Two long drive shafts run one inside the other in a robot's forearm. Until the wrist is fitted, the front end of the inner one has no bearing and would sag, so that its spline could not be found. We need something to hold it near the middle of the outer shaft, whose bore is 49.1 mm.

The inner shaft has a seat of 44.8 mm that reaches 26 mm back from its front spline. The 10 mm next to the spline are taken by a groove, and the spline itself is 44.5 mm over its tips. The piece carries half the weight of this shaft and of a third one that rests inside it, about 40 N. Once the wrist is on, the shafts turn at different speeds and should not touch, though they may brush now and then. One per robot, 3,000 a year.

The load is trivial, and what matters is the gap. I choose a plain ring, 48.5 mm outside, in the 49.1 mm bore. The shaft can then sag only 0.3 mm, little enough for the spline to enter. When the wrist centres the shaft, the same 0.3 mm opens all round and nothing rubs.

It is turned from phosphor bronze bar, so an occasional touch does not score the steel tube. The bore is 44.74 mm. That slides over the 44.5 mm spline and then grips the 44.8 mm seat with 0.06 mm of press, so no screw or clip is needed.

The ring is 12 mm long and fits in the 16 mm of seat behind the groove. Its edges have 0.4 mm chamfers to lead it onto the seat and into the outer shaft.

The model, in FreeCAD:

```python
"""J5 steady ring, drawn in its place along the shafts: z runs toward the wrist, the ring lies from 989 to 1001, and the inner (J5) shaft's front spline starts at 1015."""

import FreeCAD as App
import Part
from FreeCAD import Vector

PRESS = 0.03        # on the diameter of a pressed shaft
LEAD = 0.4          # lead-in chamfer

J4_SEAL = (60, 80, 8)

SHAFT_D = {4: (60.3, 49.1), 5: (45, 35), 6: (25, 0)}      # outside, bore; J4 is 2 inch pipe
SHAFT_X = {4: (214, 1004), 5: (190, 1039), 6: (142, 1022)}
SPLINE_LENGTHS = {4: (38, 22), 5: (25, 24), 6: (37, 32)}
SHAFT_SEAT = {4: (J4_SEAL[0], 36), 5: (44.8, 26), 6: (24.8, 26)}     # behind the front spline: the seal's track on J4, the steady ring's seat on J5 and J6
STEADY_WIDTH = 12


def steady_ring(n):
    seat, length = SHAFT_SEAT[n]
    start = SHAFT_X[n][1] - SPLINE_LENGTHS[n][1] - length
    outside, inside = SHAFT_D[n - 1][1] - 0.6, seat - 2 * PRESS
    base = Vector(0, 0, start)
    ring = Part.makeCylinder(outside / 2, STEADY_WIDTH, base).cut(Part.makeCylinder(inside / 2, STEADY_WIDTH, base))
    return ring.makeChamfer(LEAD, [e for e in ring.Edges if isinstance(e.Curve, Part.Circle)])


result = steady_ring(5)
Part.show(result)
```
